- Closes one side of a hinged chip belt, so that chips can't fall into the chain beside it. Every plate carries one, and successive wings must stay overlapped.
- Datum: the plate's rear pin axis. x runs to the front pin at 63, z toward the carrying side, y outward from the belt's middle. Pins are 8 mm in diameter and pass beneath the wing.
- Plate: top face at z = 6.65, flat from x = 6 to 57, edge at y = 122.
- Hinges open 60° on the carrying side and close 13° the other way.
- Outside: the chain's inner face is at y = 128.7. At one hinge of the belt a connecting pin, 11.5 mm in diameter, reaches in to y = 128.3.
- Inside: a cleat on some plates ends at y = 102.
- Height: on the return run the belt hangs upside down over a floor 41 mm from the pins. At the neck this floor is bent, and the pins pass over it on a radius of 280 mm.
- Load: the side push of steel chips, in water-based coolant.
- 144 per conveyor, 21,600 a year.

What shapes this wing is the hinge: it opens 60° and no gap may appear. Each end therefore fans out 31° beyond its pin, so two neighbours cover 62°.

- **Joggle:** the front half is set 3 mm further out than the rear half. With 2.5 mm sheet, each wing's rear half slides inside the front half of the wing behind it, with 0.5 mm between them. One shape then repeats along the whole side, and the pair ends at y = 128, 0.7 short of the chain and 0.3 short of its connecting pin.
- **Height:** the top is an arc of 37 mm about each pin, joined by a straight edge. It clears the floor by 4 mm on the way back, but by only 2.2 mm at the neck, where the straight edge between two pins lies 1.8 mm nearer to the bent floor. The lower edge at 4.5 mm clears the pins.
- **Feet:** one under each half, bent in 18 mm over the plate for a spot weld. They stop 2.5 mm or more from the cleat, and reliefs beside them let them bend cleanly. Openings stay there: the reliefs are 2.5 mm wide and reach 7.5 mm above the plate, and the front half stands 3.5 mm off the plate's edge. The wing holds back larger chips, but fine ones get through, and the chain must be cleaned of them at each service.

At 21,600 a year it is stamped from DC01 in a progressive die.

The model, in FreeCAD:

```python
"""Far belt wing. Its rear half lies inside the front half of the wing that follows. Each half is welded to the plate by a foot."""

import math
import FreeCAD as App
import Part
from FreeCAD import Vector

PITCH = 63
PLATE_T = 2.5
KNUCKLE_BORE = 8.3
PLATE_TOP = KNUCKLE_BORE / 2 + PLATE_T  # above the pins
WING_Y, WING_R, WING_FAN, WING_LOW = 122.5, 37, 31, 4.5
WING_STEP, WING_RAMP, WING_FEET, WING_REACH, WING_CORNER = 3, 6.4, ((8.5, 22), (40, 50)), 18, 2
CHAIN_Y = 140


def rounded(points, radii):
    """The edges of an open line through points, with its inner corners rounded."""
    edges = []
    start = points[0]
    for before, p, after, r in zip(points, points[1:], points[2:], radii):
        a, b = (p - before).normalize(), (after - p).normalize()
        half = a.getAngle(b) / 2
        setback = r * math.tan(half)
        middle = p + (b - a).normalize() * (r / math.cos(half) - r)
        end = p + b * setback
        edges.append(Part.LineSegment(start, p - a * setback).toShape())
        edges.append(Part.Arc(p - a * setback, middle, end).toShape())
        start = end
    edges.append(Part.LineSegment(start, points[-1]).toShape())
    return edges


def folded(points, t):
    """The section of a bent strip. Its metal lies to the left of the line through points; the inner radii are t."""
    points = [Vector(*p) for p in points]
    ways = [(b - a).normalize() for a, b in zip(points, points[1:])]
    lefts = [Vector(-w.y, w.x, 0) for w in ways]
    back = [p + (a + b) * (t / (1 + a.dot(b))) for p, a, b in zip(points, lefts[:1] + lefts, lefts + lefts[-1:])]
    turns_left = [a.cross(b).z > 0 for a, b in zip(ways, ways[1:])]
    edges = rounded(points, [t + t * left for left in turns_left])
    edges.append(Part.LineSegment(points[-1], back[-1]).toShape())
    edges += rounded(back[::-1], [t + t * (not left) for left in turns_left[::-1]])
    edges.append(Part.LineSegment(back[0], points[0]).toShape())
    return Part.Face(Part.Wire(edges))


def on_arc(x, angle):
    """The point of the wing's rim around the pin at x, at an angle from upright."""
    angle = math.radians(angle)
    return Vector(x + WING_R * math.sin(angle), 0, WING_R * math.cos(angle))


root = PLATE_TOP + 2 * PLATE_T
heel = WING_LOW * math.tan(math.radians(WING_FAN))
wing = folded([(-WING_R, WING_Y), ((PITCH - WING_RAMP) / 2, WING_Y), ((PITCH + WING_RAMP) / 2, WING_Y + WING_STEP), (PITCH + WING_R, WING_Y + WING_STEP)], PLATE_T).extrude(Vector(0, 0, WING_R))

a = Part.Arc(on_arc(0, -WING_FAN), on_arc(0, -WING_FAN / 2), on_arc(0, 0)).toShape()
b = Part.Arc(on_arc(PITCH, 0), on_arc(PITCH, WING_FAN / 2), on_arc(PITCH, WING_FAN)).toShape()
top = Part.LineSegment(on_arc(0, 0), on_arc(PITCH, 0)).toShape()
low = Part.makePolygon([on_arc(PITCH, WING_FAN), Vector(PITCH + heel, 0, WING_LOW), Vector(-heel, 0, WING_LOW), on_arc(0, -WING_FAN)])
side = Part.Face(Part.Wire([a, top, b] + low.Edges)).extrude(Vector(0, CHAIN_Y, 0))
corners = [e for e in side.Edges if abs(e.Length - CHAIN_Y) < 1e-6 and e.CenterOfMass.z < WING_R - 1]
side = side.makeFillet(WING_CORNER, corners)

for rear, front in WING_FEET:  # the feet and their reliefs
    z = root + PLATE_T / 2
    relief = Part.Wire([
        Part.LineSegment(Vector(rear - PLATE_T, 0, 0), Vector(rear - PLATE_T, 0, z)).toShape(),
        Part.Arc(Vector(rear - PLATE_T, 0, z), Vector(rear - PLATE_T / 2, 0, z + PLATE_T / 2), Vector(rear, 0, z)).toShape(),
        Part.LineSegment(Vector(rear, 0, z), Vector(front, 0, z)).toShape(),
        Part.Arc(Vector(front, 0, z), Vector(front + PLATE_T / 2, 0, z + PLATE_T / 2), Vector(front + PLATE_T, 0, z)).toShape(),
        Part.LineSegment(Vector(front + PLATE_T, 0, z), Vector(front + PLATE_T, 0, 0)).toShape(),
        Part.LineSegment(Vector(front + PLATE_T, 0, 0), Vector(rear - PLATE_T, 0, 0)).toShape(),
    ])
    side = side.cut(Part.Face(relief).extrude(Vector(0, CHAIN_Y, 0)))
wing = wing.common(side)

for (rear, front), y in zip(WING_FEET, (WING_Y, WING_Y + WING_STEP)):
    foot = folded([(y - WING_REACH, PLATE_TOP), (y + PLATE_T, PLATE_TOP), (y + PLATE_T, root + PLATE_T)], PLATE_T)
    foot = foot.extrude(Vector(0, 0, front - rear))
    foot.Placement = App.Placement(Vector(rear, 0, 0), App.Rotation(Vector(1, 1, 1), 120))  # x to y, y to z, z to x
    wing = wing.fuse(foot)

result = wing.removeSplitter()
Part.show(result)
```
